- Closes the gear room of a see-through servo, carries its output shaft and mounts it. 500,000 a year.
- Datum: middle of the seam, which is also the mounting plate's top face; z up. Width limit 9.5 mm.
- Plate: opening 20.3 x 8.7 mm, two 1.7 mm screws at x = ±12.
- Output, x = -5.7: wheels Ø6.42 up to z = 6; collar Ø4.5 from there to 7.3; journal Ø3.9 from 7.3 to 8.4; spline above. A lug of 2.9 mm radius, 40° wide, reaches z = 7.25 and points to -x at mid-travel. Stop it at ±90° against 63 mN m.
- Pin at x = -1.33, Ø0.8, tip at z = 7.2: wheel Ø6.96 to z = 0.95, wheel Ø6.42 to 3.35, pinion Ø3.48 to 6. Teeth that end at z = 6 have 0.4 mm chamfers on top.
- Pin at x = 2.815, Ø0.8, tip at z = 4.1: its gear, Ø4.56, ends at 1.85 and must be kept down.
- Four 0.8 mm screws at x = ±8.75, y = ±2.95 arrive from below to z = 2.4.
- The middle case locates the cover with a part ring, Ø6.65 outside, on the output's axis and two lips at x = 5.5, 6.2 mm across their outer faces. All rise to z = 0.7.
- Side load: 6.6 N at z = 11.8.

The gears set the shape. The low roof is at 4.4 mm, and towers rise where the output and the long pinion need them. Their bores follow the wheels with little more than 0.1 mm at the tooth tips, which leaves about 0.6 mm of outer wall at the thinnest place, and 0.54 mm between the output's bore and the two screw holes next to it. The plain walls and the low roof are 1.05 mm, but the roof is 0.9 mm over the wheel that ends at z = 3.35.

Clear ABS shows the train, and the part draws straight off its core.

The output runs in a Ø3.96 hole through the tower's roof, which is 1.0 mm thick there. Two ribs hang beside it and meet the lug at 90°: 24 N on 0.55 x 1.1 mm is 40 MPa. A part ring under the roof keeps the gear on the short pin down.

Sockets of Ø0.82 hold both pins' tips. The screws cut into Ø0.65 pilot holes, 3.2 mm deep.

The ears are 1 mm thick with their undersides in the seam plane, so the plate meets one flat face. Their Ø2 holes pass the 1.7 mm screws.

The part in build123d (millimetres):

```python
"""Top cover. Origin: middle of the seam face."""

from math import cos, radians, sin, tan
from build123d import *

CASE_L, CASE_W, CORNER_R = 20, 8.4, 0.5
BOTTOM_H, MIDDLE_H, TOP_H = 6.6, 7.8, 4.4
WALL = DECK = ROOF = 1.05  # thick enough to fill; thinner at the wheels, the long pinion and the screws
DRAFT, EDGE_R, ROOM_R, ROOM_CORNER_R = 0.5, 0.2, 0.25, 0.4
LEAN = tan(radians(DRAFT))
TOWER_D, TOWER_H, SMALL_TOWER_D, SMALL_TOWER_H = 8.3, 4.0, 5.0, 2.5
WHEEL_ROOM_D, LOW_ROOM_D, PINION_ROOM_D = 6.75, 7.2, 3.8  # tooth tips stay 0.11 to 0.16 from the walls, and their play is 0.07 at most
LUG_ROOM_D, ROOM_CHAMFER = 6.2, 0.4  # the towers' bores close in above the teeth, so that their walls fill
BOSS_A_D, BOSS_B_D, BOSS_B_H = 2.3, 1.8, 1.0
EAR_SPAN, EAR_STRAIGHT, EAR_W, EAR_T, EAR_R = 27.7, 23.8, 8.2, 1.0, 1.0
EAR_HOLE, EAR_PITCH = 2, 24  # for two 1.7 mm tapping screws
MARK_D, MARK_AT, MARK_DEPTH = 1.6, (6.4, 2.4), 0.05  # round insert mark on the roof
TOWER_FACE_D, GATE_SCAR_D = 6.4, 1.1  # the tower's slightly sunk face, and the gate's dimple on boss A
POST_R, MOTOR_POST_R, RIB_R = 1.0, 1.2, 0.55
COVER_RIB_X = 1.7
KEEPER_R = (0.6, 1.7)
KEEPER_ANGLE = 220
RUN, JOURNAL_PLAY, END_PLAY = 0.02, 0.06, 0.05
FREE = 0.15
LEAD_IN = 0.1
SCREW_X, SCREW_Y = 8.75, 2.95
SCREW_PILOT = 0.65
SCREW_PILOT_L = 3.2
STAGES = [(0.15, 10, 29), (0.15, 10, 45), (0.3, 9, 20), (0.3, 9, 20), (0.3, 9, 20)]  # coarse at the end, to bear a stall within walls that fill
CENTRE_ALLOWANCE = 0.02
CENTRES = [m * (pinion + wheel) / 2 + CENTRE_ALLOWANCE for m, pinion, wheel in STAGES]
OUTPUT_X = -5.7
PIN_A_X = OUTPUT_X + CENTRES[4]
PIN_B_X = PIN_A_X + CENTRES[1]
PIN_D, PIN_A_L, PIN_B_L = 0.8, 9.0, 4.9
PIN_A_SEAT = 1.9
PIN_B_SEAT = 0.9
PIN_BOSS_H = 0.1
WHEEL_FACES = [0.75, 0.8, 0.75, 1.35, 2.5]  # FREE lies between one wheel and the next
JOURNAL_D = 3.9
STOP_ANGLE = 90
LUG_ANGLE = 40
STOP_R = 2.35
STOP_WIDTH = 25
SEAM_Z = BOTTOM_H + MIDDLE_H
TOWER_Z = SEAM_Z + TOP_H + TOWER_H
PIN_BOSS_Z = SEAM_Z + PIN_BOSS_H
PIN_A_Z, PIN_B_Z = PIN_BOSS_Z - PIN_A_SEAT, PIN_BOSS_Z - PIN_B_SEAT
GEAR_1_Z = GEAR_2_Z = PIN_BOSS_Z + END_PLAY
GEAR_3_Z = GEAR_2_Z + WHEEL_FACES[1] + FREE
GEAR_4_Z = GEAR_3_Z + WHEEL_FACES[2] + FREE
OUTPUT_Z = GEAR_4_Z + WHEEL_FACES[3] + FREE
TEETH_TOP_Z = OUTPUT_Z + WHEEL_FACES[4]
GEAR_1_H = GEAR_3_Z + WHEEL_FACES[0] - GEAR_1_Z
SCREW_SPOTS = [(sx * SCREW_X, sy * SCREW_Y) for sx in (-1, 1) for sy in (-1, 1)]
POSTS = [(-SCREW_X, POST_R), (SCREW_X, MOTOR_POST_R)]
UP = (Align.CENTER, Align.CENTER, Align.MIN)
DOWN = (Align.CENTER, Align.CENTER, Align.MAX)


def polar(radius, angle):
    return radius * cos(angle), radius * sin(angle)


def level(z):
    return Plane.XY.offset(z)


def both_sides(xs, y):
    return [(x, side * y) for x in xs for side in (-1, 1)]


def drafted(diameter, height):
    """Lower radius, upper radius and height of a round that narrows upward."""
    return diameter / 2, diameter / 2 - height * LEAN, height


def tapered(outline, height, end_r=0, lead_in=0):
    """The outline drawn out along its normal, with draft on every wall and the far end rounded or chamfered."""
    start = Plane(outline.face())
    with BuildPart() as prism:
        extrude(outline, amount=height)
        draft(prism.faces().filter_by(Axis.Z, reverse=True), start, DRAFT)
        if end_r:
            fillet(edges_at(prism, start.offset(height).origin.Z), end_r)
        if lead_in:
            chamfer(edges_at(prism, start.offset(height).origin.Z), lead_in)
    return prism.part


def edges_at(part, z):
    return part.edges().filter_by(Plane.XY).filter_by_position(Axis.Z, z - 0.001, z + 0.001)


def bore(diameter, depth, lead_in):
    """A hole along z from the origin, with a chamfer at its mouth."""
    radius = diameter / 2
    with BuildPart() as hole:
        with BuildSketch(Plane.XZ):
            Polygon((0, 0), (radius + lead_in, 0), (radius, lead_in), (radius, depth), (0, depth), align=None)
        revolve(axis=Axis.Z)
    return hole.part


def chamfered(radius, height, corner, lean=0):
    """A round along z from the origin, with a chamfer at its upper end."""
    rim = radius - height * lean
    with BuildPart() as body:
        with BuildSketch(Plane.XZ):
            Polygon((0, 0), (radius, 0), (rim, height - corner), (rim - corner, height), (0, height), align=None)
        revolve(axis=Axis.Z)
    return body.part


def sector(inner_r, outer_r, middle, width, z):
    angles = [radians(middle + side * width / 2) for side in (-1, 0, 1)]
    with BuildSketch(level(z)) as outline:
        with BuildLine():
            for radius in (inner_r, outer_r):
                ThreePointArc(*[polar(radius, a) for a in angles])
            for angle in angles[::2]:
                Line(polar(inner_r, angle), polar(outer_r, angle))
        make_face()
    return outline.sketch


ceiling, tower_top = TOP_H - ROOF, TOP_H + TOWER_H
small_top, room_top = TOP_H + SMALL_TOWER_H, TEETH_TOP_Z + 2 * END_PLAY - SEAM_Z
sunk = TOP_H - 2 * EDGE_R
with BuildPart() as cover:
    with BuildSketch():
        RectangleRounded(CASE_L, CASE_W, CORNER_R)
    extrude(amount=TOP_H, taper=DRAFT)
    fillet(edges_at(cover, TOP_H), EDGE_R)

    # mounting ears
    with BuildSketch(mode=Mode.PRIVATE) as ears:
        with BuildLine():
            x, y = EAR_STRAIGHT / 2, EAR_W / 2
            for side in (-1, 1):
                ThreePointArc((side * x, -side * y), (side * EAR_SPAN / 2, 0), (side * x, side * y))
                Line((side * x, side * y), (-side * x, side * y))
        make_face()
        fillet(ears.vertices(), EAR_R)
    with BuildPart() as plate:
        extrude(ears.sketch, amount=EAR_T, taper=DRAFT)
        fillet(edges_at(plate, EAR_T), EDGE_R)
    with Locations(*[(side * EAR_PITCH / 2, 0) for side in (-1, 1)]):
        Cylinder(EAR_HOLE / 2, EAR_T, align=UP, mode=Mode.SUBTRACT)

    # towers and pin bosses, each with a rounded rim
    for x, diameter, top in ((OUTPUT_X, TOWER_D, tower_top), (PIN_A_X, SMALL_TOWER_D, small_top), (PIN_B_X, BOSS_B_D, TOP_H + BOSS_B_H)):
        with BuildPart() as tower:
            with Locations((x, 0, sunk)):
                Cone(*drafted(diameter, top - sunk), align=UP)
            fillet(edges_at(tower, top), EDGE_R)
    with BuildPart() as boss:
        with BuildSketch(level(small_top - EDGE_R)):
            with Locations((PIN_A_X - BOSS_A_D / 2, 0)):
                SlotCenterToCenter(BOSS_A_D, BOSS_A_D)
        extrude(amount=tower_top - small_top + EDGE_R, taper=DRAFT)
        fillet(edges_at(boss, tower_top), EDGE_R)
    with Locations((*MARK_AT, TOP_H)):
        Cylinder(MARK_D / 2, MARK_DEPTH, align=DOWN, mode=Mode.SUBTRACT)
    for x, diameter in ((OUTPUT_X, TOWER_FACE_D), (PIN_A_X, GATE_SCAR_D)):
        with Locations((x, 0, tower_top)):
            Cylinder(diameter / 2, MARK_DEPTH, align=DOWN, mode=Mode.SUBTRACT)

    # gear room, with screw posts and a rib on each long wall
    with BuildSketch(mode=Mode.PRIVATE) as room:
        Rectangle(CASE_L - 2 * WALL, CASE_W - 2 * WALL)
        for x, radius in POSTS:
            with Locations(*both_sides([x], SCREW_Y)):
                Circle(radius, mode=Mode.SUBTRACT)
        with Locations(*both_sides([COVER_RIB_X], CASE_W / 2 - WALL)):
            Circle(RIB_R, mode=Mode.SUBTRACT)
        fillet(room.vertices(), ROOM_CORNER_R)
    add(tapered(room.sketch, ceiling, ROOM_R), mode=Mode.SUBTRACT)
    with Locations((OUTPUT_X, 0)):
        add(chamfered(WHEEL_ROOM_D / 2, room_top, ROOM_CHAMFER, LEAN), mode=Mode.SUBTRACT)
        Cone(*drafted(LUG_ROOM_D, tower_top - ROOF), align=UP, mode=Mode.SUBTRACT)
    with Locations((PIN_A_X, 0)):
        Cone(*drafted(LOW_ROOM_D, GEAR_3_Z - SEAM_Z), align=UP, mode=Mode.SUBTRACT)
        Cone(*drafted(WHEEL_ROOM_D, OUTPUT_Z - SEAM_Z), align=UP, mode=Mode.SUBTRACT)
        add(chamfered(PINION_ROOM_D / 2, room_top, ROOM_CHAMFER, LEAN), mode=Mode.SUBTRACT)

    # bearing for the output's journal, with a lead-in below and a broken edge above
    with Locations((OUTPUT_X, 0, tower_top - ROOF)):
        add(bore(JOURNAL_D + JOURNAL_PLAY, ROOF, LEAD_IN), mode=Mode.SUBTRACT)
    with Locations((OUTPUT_X, 0, tower_top - MARK_DEPTH)):
        Cone((JOURNAL_D + JOURNAL_PLAY) / 2, (JOURNAL_D + JOURNAL_PLAY) / 2 + LEAD_IN, LEAD_IN, align=DOWN, mode=Mode.SUBTRACT)

    # end stops for the output's lug, and a keeper that holds the first gear down
    stop_h = TOWER_Z - ROOF - TEETH_TOP_Z - FREE
    for side in (-1, 1):
        stop = sector(STOP_R, WHEEL_ROOM_D / 2, side * (180 - STOP_ANGLE - (LUG_ANGLE + STOP_WIDTH) / 2), STOP_WIDTH, tower_top - ROOF)
        extrude(Pos(OUTPUT_X, 0) * stop, amount=stop_h, dir=(0, 0, -1), mode=Mode.ADD)
    keeper_h = SEAM_Z + ceiling - (GEAR_1_Z + GEAR_1_H + FREE)
    extrude(Pos(PIN_B_X, 0) * sector(*KEEPER_R, 0, KEEPER_ANGLE, ceiling), amount=keeper_h, dir=(0, 0, -1), mode=Mode.ADD)

    # sockets for the pins' tips and pilot holes for the screws, with lead-ins
    for x, mouth, tip_z in ((PIN_A_X, room_top, PIN_A_Z + PIN_A_L), (PIN_B_X, ceiling, PIN_B_Z + PIN_B_L)):
        with Locations((x, 0, mouth)):
            add(bore(PIN_D + RUN, tip_z + 2 * END_PLAY - SEAM_Z - mouth, FREE), mode=Mode.SUBTRACT)
    with Locations(*SCREW_SPOTS):
        add(bore(SCREW_PILOT, SCREW_PILOT_L, LEAD_IN), mode=Mode.SUBTRACT)

result = cover.part
```
